- Outlet grille at the top of a robot's mast. A 60 mm fan below blows air up past a heat sink that sheds 10 W, and the air leaves here, forward.
- Datum: top edge of the mast's front cover, on the centreline.
- It is screwed to two flat bosses, from x = 26.5 to 40 on each side, with M3 threads at x = ±31, 45 mm up.
- Between the bosses is the air duct, 53 mm wide.
- The housing leaves an opening 84 mm wide and 73.5 mm high.
- Fingers must not reach the fins.
- It is wiped often and is in full view.
- Quantity: 20 a year.

A small, visible plate with stepped slots, 20 times a year, is a short milling job. In 6061-T6, 4 mm thick, it stays flat on two screws and shrugs off wiping.

The plate is 76 × 67 mm. It covers both bosses almost fully and leaves 4 mm to the housing on each side, so paint and bends cannot make it bind.

Three upright slots, 57 mm long, lie within the 53 mm duct: 5 mm wide in the middle and 3 mm at x = ±14. They keep fingers out and give about 620 mm² for the air. Each lies in a groove 2 mm wider and 1.5 mm deep, which leaves only 2.5 mm of narrow throat. The grooves run out at both ends, so a cloth can follow them and no water stands in them.

The model, in build123d:

```python
"""Ribbed head. The mast's air outlet; y is up from the floor, the datum (the cover's top edge) is at y = 597, and its face is z = 0."""

from build123d import *

CLEAR = {2.5: 2.9, 3: 3.4, 4: 4.5, 5: 5.5, 12: 12.3, 22: 22.3}
HEAD_W, HEAD_Z, HEAD_T, HEAD_SCREWS = 76, (602, 669), 4, [(-31, 642), (31, 642)]
HEAD_SLOTS, HEAD_SLOT_Z, HEAD_GROOVE = [(-14, 3), (0, 5), (14, 3)], (607, 664), (2, 1.5)  # a groove is so much wider than its slot, and so deep
BELOW = (Align.CENTER, Align.CENTER, Align.MAX)

low, high = HEAD_SLOT_Z
with BuildPart() as head:
    with BuildSketch():
        with Locations((0, sum(HEAD_Z) / 2)):
            RectangleRounded(HEAD_W, HEAD_Z[1] - HEAD_Z[0], 2)
        for x, width in HEAD_SLOTS:
            with Locations((x, (low + high) / 2)):
                SlotOverall(high - low, width, rotation=90, mode=Mode.SUBTRACT)
        with Locations(*HEAD_SCREWS):
            Circle(CLEAR[3] / 2, mode=Mode.SUBTRACT)
    extrude(amount=-HEAD_T)
    for x, width in HEAD_SLOTS:
        with Locations((x, (low + high) / 2)):
            Box(width + HEAD_GROOVE[0], 2 * (high - low), HEAD_GROOVE[1], align=BELOW, mode=Mode.SUBTRACT)

result = head.part
```
